Above and behind a laser scanner at the front of an indoor vehicle, the shell has to be closed, while the scanner keeps a free view forward and to both sides.

The slot is 41 high, measured up from its floor plate. Depths count back from the shell's inner front face. That face is straight to 164 each side of the middle, then curves away with R128.5; the slot ends at about 265. The scanner head is 42 across, stands at depth 27 on the middle line and reaches 37 above the floor plate. The battery's front is at 55.5. The floor plate is 52.5 deep and your part stands on it.

There is no load except cleaning by hand. The part is welded into a painted sheet-steel shell, 300 times a year.

Ceiling and back wall can be one piece with a single bend, which saves a long weld in a visible slot. I use 1.5 mm DC01, laser cut and bent to an inside radius of 1.5.

The ceiling's underside is 41 above the floor, 4 over the scanner head. Its front edge is cut to the shell's inner face, so it closes against the shell along the straight and round both corners. The part is 528 wide, where the curve has nearly reached the back wall.

The back wall's front face is at depth 49.5. The head's rear is at 48, so 1.5 stays free, and behind the wall there is 4.5 to the battery. There is little room to go deeper. Since the wall lies behind the scanner's axis right out to the ends, the view is slightly more than 180 degrees.

CAD program (FreeCAD, mm):

```python
"""Recess hood.

The front is +y: the shell's inner front face lies at y = 430.5, and depth counts back from there. z = 0 is the top of the floor plate.
"""

import math

import FreeCAD as App
import Part
from FreeCAD import Vector

LENGTH = 900
BODY_L, BODY_W, BODY_R = 864, 588, 130
THIN = 1.5
INSIDE_X, INSIDE_Y, INSIDE_R = BODY_W / 2 - THIN, BODY_L / 2 - THIN, BODY_R - THIN
SLOT_Z0 = 71
SLOT_Z1 = 112
SLOT_BACK = 381
RECESS_HALF = 264


def recess_plan(z0, z1):
    box = Part.makeBox(2 * INSIDE_X, 2 * INSIDE_Y, z1 - z0, Vector(-INSIDE_X, -INSIDE_Y, z0))
    corners = [e for e in box.Edges if e.BoundBox.ZLength > (z1 - z0) / 2]
    return box.makeFillet(INSIDE_R, corners)


height, back = SLOT_Z1 - SLOT_Z0 + THIN, SLOT_BACK - THIN
front = LENGTH / 2  # beyond the shell, trimmed by the plan


def point(y, z):
    return Vector(-RECESS_HALF, y, z)


# Back wall and roof, with a rounded bend between them
bend_y, bend_z = back + 2 * THIN, height - 2 * THIN


def bend(radius):
    d = radius * math.sqrt(0.5)
    return Part.Arc(
        point(bend_y - radius, bend_z),
        point(bend_y - d, bend_z + d),
        point(bend_y, bend_z + radius),
    ).toShape()


profile = Part.Wire([
    Part.makeLine(point(back, 0), point(back, bend_z)),
    bend(2 * THIN),
    Part.makeLine(point(bend_y, height), point(front, height)),
    Part.makeLine(point(front, height), point(front, height - THIN)),
    Part.makeLine(point(front, height - THIN), point(bend_y, height - THIN)),
    bend(THIN),
    Part.makeLine(point(SLOT_BACK, bend_z), point(SLOT_BACK, 0)),
    Part.makeLine(point(SLOT_BACK, 0), point(back, 0)),
])
hood = Part.Face(profile).extrude(Vector(2 * RECESS_HALF, 0, 0))
hood = hood.common(recess_plan(-THIN, height + THIN)).removeSplitter()

result = hood
Part.show(result)
```
